Our dispenser has to fit GL28 reagent bottles too. It already comes with an adapter that ends in a GL32 socket; this part goes between that socket and the bottle.

Above: the socket has a 32 × 4 mm round thread, 13.5 mm deep, and ends in a flat rubber seal from 23 to 32 mm diameter. That seal's face is the datum. Below: the bottle takes a 28.2 × 3 mm cap thread. A rubber liner, 28.4 mm outside, 19.2 mm inside and 1.5 mm thick, seals on its rim and must stay in the adapter.

Two tubes hang through the part. They reach 9.1 mm from the axis at the datum, and 1 mm less for every 16 mm further down. Reagent that drips inside must run back into the bottle.

It carries a 0.5 kg dispenser, 100 N along the axis either way, and 40 N sideways 92 mm above the datum. It meets ethanol, aqueous reagents of pH 4 to 11 and steam at 121 °C. One per dispenser, 10,000 a year.

The adapter is a cap below and a bottle neck above, 39 mm high in all. PP stands the reagents and steam, and both threads can be moulded, the inner one on an unscrewing core.

The cap is 15 mm deep. The liner sits behind the thread and takes 1.5 mm, which leaves 13.5 mm, or 4.5 turns, for the bottle.

The neck's wall is 4.1 mm at the top. After the outer bevel a flat 2.7 mm wide remains to press on the seal above. The side load bends the neck most at its root, 113 mm below the force: 40 N × 113 mm is 4.5 N·m. With 2 mm taken off all round for the thread, that gives about 4 MPa, which PP carries easily.

Inside, the floor between neck and throat is a funnel of about 39°, so drips run back instead of lying on a ledge. The throat is 19.2 mm wide, like the liner, and clears the tubes by 1.9 mm. The neck's bore widens upward 1 in 100 to release the core.

The model, in build123d:

```python
"""Adapter GL28. Its deck is a funnel, so that nothing stays lying on it; the neck is cored wider than a glass one.
z = 0 is the cap's open end, and z points up; the datum, the face of the seal above, is at z = 39, where the neck ends."""

from build123d import *

GL45 = 45
ADAPTERS = {"S40": (GL45, 40.3, 4), "GL38": (GL45, 38.3, 3), "GL32": (GL45, 32, 4), "GL28": (32, 28.2, 3), "GL25": (32, 25.2, 3.5)}
ADAPTER_CAP_H, ADAPTER_NECK_H, ADAPTER_WALL, ADAPTER_RIM = 15, 21, 3, 4.1
LINER_W = 4.5


def outline(points, plane=Plane.XZ):
    """A closed outline; a point of four numbers ends an arc that passes through its last two."""
    with BuildSketch(plane) as sketch:
        with BuildLine():
            for start, end in zip(points, points[1:] + points[:1]):
                ThreePointArc(start[:2], end[2:], end[:2]) if len(end) == 4 else Line(start[:2], end)
        make_face()
    return sketch.sketch


size = "GL28"

neck, cap = (d / 2 for d in ADAPTERS[size][:2])
deck, skirt = ADAPTER_CAP_H + ADAPTER_WALL, cap + ADAPTER_WALL + 0.2
with BuildPart() as adapter:
    revolve(outline([(cap, 0), (skirt - 0.2, 0), (skirt, ADAPTER_CAP_H), (max(skirt, neck) + 0.5, ADAPTER_CAP_H), (max(skirt, neck) + 0.5, deck), (neck, deck),
                     (neck, deck + ADAPTER_NECK_H - 1.4), (neck - 1.4, deck + ADAPTER_NECK_H), (neck - ADAPTER_RIM, deck + ADAPTER_NECK_H),
                     (neck - ADAPTER_RIM - 0.2, deck + 0.5), (cap - LINER_W, deck - 1.2), (cap - LINER_W, ADAPTER_CAP_H), (cap, ADAPTER_CAP_H)]))

result = adapter.part
```
